In a painting robot's hollow wrist, this body joins two turning axes that cross at 70°. Hoses and gears run inside it. Distances are from the crossing, along each axis.

- Both ends: face at 54 mm. A bearing, 116 mm outside and 8 mm wide, spans 48 to 56 mm; its last 2 mm centre the neighbour.
- Arm end: a hub held by eight M4 screws on a 124 mm circle.
- Far end: a ring held by eight M3 screws on a 124 mm circle. Both circles start 22.5° off the bend's plane.
- Bevel gears turn inside at both ends: a large one, 106.3 mm across at most, from 30 mm outward, and within it a small one, 84.3 mm across at most, from 23 mm outward.
- The inside is filled with grease, to be renewed from outside through an M6 nipple and a vent.
- A mark shows the first axis' zero.
- Peak torque 190 Nm.
- Overspray and solvent outside. Light weight matters. 600 a year.

A hollow elbow with openings at both ends is a natural casting: A356 in sand, round one bent core. Its round section parts in the plane of the bend and draws from the mould without added draft.

The outside is 134 mm, which leaves 9 mm round the bearings for the screws. The bend's radius is 70 mm, just over half that diameter, so the elbow fits between the two faces with 5 mm of straight at each end.

The cored bore is 106 mm. From 28 mm outward it is machined to 110 mm, which clears the gears by 1.8 mm. The bearing seats are 6 mm deep, so each bearing stands out by 2 mm and centres the next part without a separate spigot.

Eight M4 screws at 6 kN each hold 8 × 6,000 × 0.15 × 0.062 = 446 Nm by friction, over twice the peak. Two M6 holes with spot faces serve the grease. A dimple marks zero, and paint covers the outside.

The part in FreeCAD (millimetres):

```python
"""First knuckle."""

import math
import FreeCAD as App
import Part
from FreeCAD import Vector


def sin(angle):
    return math.sin(math.radians(angle))


def cos(angle):
    return math.cos(math.radians(angle))


def tan(angle):
    return math.tan(math.radians(angle))


def polar(radius, angle, x=0, y=0):
    return x + radius * cos(angle), y + radius * sin(angle)


def ring(diameter, count, first=0, x=0, y=0):
    return [polar(diameter / 2, first + 360 * k / count, x, y) for k in range(count)]


def shift(x, y, z=0):
    return App.Placement(Vector(x, y, z), App.Rotation())


def turn(axis, angle):
    return App.Placement(Vector(), App.Rotation(axis, angle))


def around(radius, angle, z):
    return App.Placement(Vector(*polar(radius, angle), z),
                         App.Rotation(Vector(0, 0, 1), Vector(*polar(1, angle), 0)))


THREADS = {3: (0.5, 2.5), 4: (0.7, 3.3)}
BEARING_GRIP = 0.02
LEAD = (0.5, 45)
ZERO_MARK = (2, 1.5)
WRIST_ANGLE = 70
KNUCKLE, KNUCKLE_BEND, KNUCKLE_FACE = 134, 70, 54
KNUCKLE_CORE, KNUCKLE_ROOM, GEAR_ROOM_FROM = 106, 110, 28
BEARING_FROM = 48
WRIST_BEARING = (100, 116, 8)
WRIST_SEAT = WRIST_BEARING[1] - BEARING_GRIP
RETAINER_CIRCLE, RETAINER_FIRST = 124, 22.5
RETAINER_SPOTS = ring(RETAINER_CIRCLE, 8, RETAINER_FIRST)
KNUCKLE_LEGS = [turn(Vector(1, 0, 0), 180), turn(Vector(0, 1, 0), WRIST_ANGLE)]
KNUCKLE_IN, KNUCKLE_OUT = [leg * shift(0, 0, KNUCKLE_FACE) for leg in KNUCKLE_LEGS]
KNUCKLE_MIDDLE = turn(Vector(0, 1, 0), WRIST_ANGLE / 2) * shift(KNUCKLE_BEND / cos(WRIST_ANGLE / 2) - KNUCKLE_BEND, 0)
GREASE_ANGLES = (50, 130)  # nipple, vent: round the middle section from the inside of the bend


def disc(diameter, start, end, plane):
    cylinder = Part.makeCylinder(diameter / 2, abs(end - start), Vector(0, 0, min(start, end)))
    return cylinder.transformed(plane.toMatrix())


def seat(diameter, mouth, floor, plane):
    """A bore with a lead-in at its mouth."""
    radius, inward = diameter / 2, LEAD[0] / tan(LEAD[1])
    lead = Part.makeCone(radius, radius + LEAD[0], inward, Vector(0, 0, mouth - inward))
    return [disc(diameter, mouth, floor, plane), lead.transformed(plane.toMatrix())]


def drill(face, spots, *lengths):
    """Like stepped holes in one face; each length is (diameter, the depth where it ends)."""
    cutters = []
    for spot in spots:
        start = 0.5
        for diameter, depth in lengths:
            cutters.append(disc(diameter, start, -depth, face * shift(*spot)))
            start = -depth
    return cutters


def tapped(face, spots, size, thread, depth):
    return drill(face, spots, (size, thread), (THREADS[size][1], depth))


def knuckle_body(diameter, reach_in, reach_out, bend=KNUCKLE_BEND):
    """A round section led round the wrist's bend, so far along both axes."""
    tangent = bend * tan(WRIST_ANGLE / 2)
    middle = bend / cos(WRIST_ANGLE / 2) - bend
    out_x, out_z = polar(1, 90 - WRIST_ANGLE)
    start = Vector(0, 0, -reach_in)
    bend_start = Vector(0, 0, -tangent)
    bend_middle = Vector(middle * cos(WRIST_ANGLE / 2), 0, -middle * sin(WRIST_ANGLE / 2))
    bend_end = Vector(tangent * out_x, 0, tangent * out_z)
    end = Vector(reach_out * out_x, 0, reach_out * out_z)
    path = Part.Wire([
        Part.LineSegment(start, bend_start).toShape(),
        Part.Arc(bend_start, bend_middle, bend_end).toShape(),
        Part.LineSegment(bend_end, end).toShape(),
    ])
    section = Part.Wire(Part.Circle(start, Vector(0, 0, 1), diameter / 2).toShape())
    return path.makePipeShell([section], True, False)


body = knuckle_body(KNUCKLE, KNUCKLE_FACE, KNUCKLE_FACE)
cutters = [knuckle_body(KNUCKLE_CORE, KNUCKLE_FACE + 1, KNUCKLE_FACE + 1)]
for leg in KNUCKLE_LEGS:
    cutters.append(disc(KNUCKLE_ROOM, GEAR_ROOM_FROM, KNUCKLE_FACE, leg))
    cutters += seat(WRIST_SEAT, KNUCKLE_FACE, BEARING_FROM, leg)

cutters += tapped(KNUCKLE_OUT, RETAINER_SPOTS, 3, 7.5, 8.5)
cutters += tapped(KNUCKLE_IN, RETAINER_SPOTS, 4, 10.2, 11.5)

# One of a pair of dimples that stand opposite each other at an axis' zero.
cutters += drill(around(KNUCKLE / 2, 90, 3 - KNUCKLE_FACE), [(0, 0)], ZERO_MARK)

for angle in GREASE_ANGLES:
    cutters += drill(KNUCKLE_MIDDLE * around(KNUCKLE / 2 + 1, angle, 0), [(0, 0)], (16, 5), (6, 16))

for cutter in cutters:
    body = body.cut(cutter)

result = body.removeSplitter()
Part.show(result)
```
